A lifting cradle slides up and down on four bronze shoes, two at each end. The guides at one end locate it sideways. These are for the other end, where welding may leave the shoes up to 3 mm off the middle either way.

- Heights are from the ground. The faced frame pad is 80 mm wide and runs from 50 to 297 mm; a floor plate's top is at 45 mm and the deck's underside at 297 mm.
- The pad has holes for M8 screws, put in from behind, at 22 mm either side of the middle, at heights of 90 and 260 mm. On its centreline are 8 mm dowel holes at 130 and 220 mm.
- A 1 mm shim lies on the pad.
- The shoe is 73 mm wide, 25 mm deep and 240 mm long. Its sliding face is 14 mm from the pad and wants 0.2 mm of play. Its foot travels from 49 to 199 mm.
- Load: up to 7 kN toward the pad, near the guide's top, when the vehicle pulls its hardest.
- Greased, in a dusty shop; 40 a year.

The load presses the shoe toward the pad, so the back does the work and the sides only catch a cradle that strays. That suggests a plain channel, milled from flat C45 bar in two set-ups. Bronze runs well on greased steel, so no lining is needed.

The back is 14 - 1 - 0.2 = 12.8 mm thick, which also gives the M8 screws their thread. They come from behind, so no heads lie in the shoe's path. Two dowels fix the position, and the shim sets the play.

The channel is 79 mm wide, 3 mm more than the shoe on each side, so it needn't be shifted to suit the welded cradle. Sides 7.5 mm thick make it 94 mm wide overall, and they reach 19 mm along the shoe's flanks.

It is 230 mm long, from 60 to 290 mm above the ground, just under the deck. Even with its foot at 199 mm the shoe keeps 91 mm of engagement.

CAD program (build123d, mm):

```python
"""Floating guide."""

from functools import cache
from build123d import *

SHIM = 1
SHOE_X = 131
SHOE_W = 73
SHOE_PLAY = 0.2
GUIDE_X = 145
GUIDE_L = 230
GUIDE_W = 94
GUIDE_DEEP = 32
GUIDE_BACK = GUIDE_X - SHIM - SHOE_X - SHOE_PLAY
FLOAT_GAP = SHOE_W + 6  # the guides at the other end locate the cradle sideways; these leave 3 each way for its welding
GUIDE_SCREWS, GUIDE_DOWELS = [(y, z) for y in (-22, 22) for z in (30, 200)], [(0, 70), (0, 160)]
DOWEL_D = 8
M8 = 8
CUT = Mode.SUBTRACT


def block(x0, x1, y0, y1, z0, z1, mode=Mode.ADD):
    """A box in the current part, given by its faces."""
    with Locations(((x0 + x1) / 2, (y0 + y1) / 2, (z0 + z1) / 2)):
        Box(abs(x1 - x0), abs(y1 - y0), abs(z1 - z0), mode=mode)


def rod(d, start, end, at=((0, 0),), mode=Mode.ADD, along="Z"):
    """Cylinders in the current part from start to end along an axis; at gives the two other coordinates, in the order x, y, z."""
    mid = (start + end) / 2
    with Locations(*[{"X": (mid, u, v), "Y": (u, mid, v), "Z": (u, v, mid)}[along] for u, v in at]):
        Cylinder(d / 2, abs(end - start), rotation={"X": (0, 90, 0), "Y": (90, 0, 0), "Z": (0, 0, 0)}[along], mode=mode)


def guide_channel(gap):
    """Channel in which a shoe slides; its back lies on z = 0 and its length runs up along Y from its foot, 60 above the ground."""
    with BuildPart() as guide:
        block(-GUIDE_W / 2, GUIDE_W / 2, 0, GUIDE_L, 0, GUIDE_DEEP)
        block(-gap / 2, gap / 2, 0, GUIDE_L, GUIDE_BACK, GUIDE_DEEP, CUT)
        rod(M8, 0, GUIDE_BACK, GUIDE_SCREWS, CUT)
        rod(DOWEL_D, 0, GUIDE_BACK, GUIDE_DOWELS, CUT)
    return guide.part


@cache
def make_floating_guide():
    return guide_channel(FLOAT_GAP)


result = make_floating_guide()
```
